A mower's single-cylinder engine drives its hydraulic pump by a V-belt of section A, from this part on its crankshaft. The shaft points down, is 25 mm thick with an 8 x 7 key, and has a 30 mm shoulder, its edge broken by 0.5 mm. The belt's plane lies 14 mm under that shoulder. The blade clutch's hub, 40 mm across, follows 24 mm under it, and one M10 bolt at the shaft's end pulls clutch and pulley up against the shoulder with about 30 kN. The engine holds 3,060 rpm; the pump has a 100 mm pulley and should turn at about 2,750 rpm, which can take 10 N·m from the crankshaft. Dust, heat from the engine, 150 a year.

The speeds fix the pitch diameter: 100 x 2,750 / 3,060 = 90 mm. At 10 N·m the belt pulls with 222 N, which one section A belt carries for short peaks.

The pulley is also a spacer in the clutch's bolted stack. Its hub fills the full 24 mm from shoulder to clutch, 40 mm across, so at the clutch the 30 kN spreads over some 700 mm² at 43 MPa. The shoulder is only 30 mm across, and its flat ends at 29: less the bore's chamfer and the keyway, 116 mm² touch there, at about 260 MPa. Free-cutting steel yields at about 245 MPa in bar of this thickness, so the hub could settle there and the bolt lose pull. C45 yields at 305 MPa or more, and holds. The groove is not in the middle of the hub: the rim, 19 wide, sits near the lower end, where the belt runs.

So I turn it from C45. The key gets a knock at every firing stroke, and only 4 mm of hub is left outside the keyway. The groove is 12 deep, so the belt never touches its floor. It has 34 degrees, and is 13 mm wide at the rim. The 38 degrees of section A pulleys over 118 mm would be 4 too many: round 90 mm the bent belt would bear on its lower edges only, grip less and wear fast. The pump's pulley, at 100 mm, needs 34 degrees too, and I ask that of its designer. Groove and bore are cut in one chucking, then the keyway, and the part is zinc-plated.

The part in CadQuery (millimetres):

```python
"""Engine pulley, of steel C45. z points up along the crankshaft: its shoulder lies at z = 196, the belt's plane at 182 and the clutch's hub at 172."""

import math
import cadquery as cq

BELT_W = 13
BELT_BACK = 3.3
GROOVE_ANGLE = 34  # for section A up to a pitch diameter of 118
RIM_W, GROOVE_DEPTH = 19, 12  # the groove's depth is measured from the rim
CRANK_D = 25
CRANK_Z = (132, 196)
PUMP_BELT_Z = 182
ENGINE_PULLEY_D = 90
PULLEY_SEAT_Z = 172


def tan(degrees):
    return math.tan(math.radians(degrees))


KEYS = {12: (4, 4, 2.5, 1.8), 14: (5, 5, 3, 2.3), 15: (5, 5, 3, 2.3), 16: (5, 5, 3, 2.3), 20: (6, 6, 3.5, 2.8), 25: (8, 7, 4, 3.3)}  # DIN 6885 by shaft
SLIP = 0.03  # play of the hub on its shaft, in diameter

pitch_d = ENGINE_PULLEY_D
shaft = CRANK_D
edge = 0.5  # square outside corners are broken by this

bore_r = (shaft + SLIP) / 2
hub_r = (shaft + 15) / 2
bottom, shoulder = PULLEY_SEAT_Z, CRANK_Z[1]
rim_bottom, rim_top = PUMP_BELT_Z - RIM_W / 2, PUMP_BELT_Z + RIM_W / 2

# The V groove for section A
top_r, half = pitch_d / 2 + BELT_BACK, BELT_W / 2
floor_r, narrow = top_r - GROOVE_DEPTH, half - GROOVE_DEPTH * tan(GROOVE_ANGLE / 2)

pulley = (
    cq.Workplane("XZ")
    .polyline([
        (bore_r, bottom + edge),
        (bore_r + edge, bottom),
        (hub_r, bottom),
        ((shaft + 16) / 2, rim_bottom),
        (top_r - edge, rim_bottom),
        (top_r, rim_bottom + edge),
        (top_r, PUMP_BELT_Z - half),
        (floor_r, PUMP_BELT_Z - narrow),
        (floor_r, PUMP_BELT_Z + narrow),
        (top_r, PUMP_BELT_Z + half),
        (top_r, rim_top - edge),
        (top_r - edge, rim_top),
        (hub_r, rim_top),
        (hub_r, shoulder - edge),
        (hub_r - edge, shoulder),
        (bore_r + edge, shoulder),
        (bore_r, shoulder - edge),
    ])
    .close()
    .revolve(360, (0, 0), (0, 1))
)

# The hub's keyway
width, _, _, depth = KEYS[shaft]
keyway = (
    cq.Workplane("XY", origin=(0, 0, bottom - 1))
    .box(shaft / 2 + depth, width, shoulder - bottom + 2, centered=(False, True, False))
)

result = pulley.cut(keyway)
```
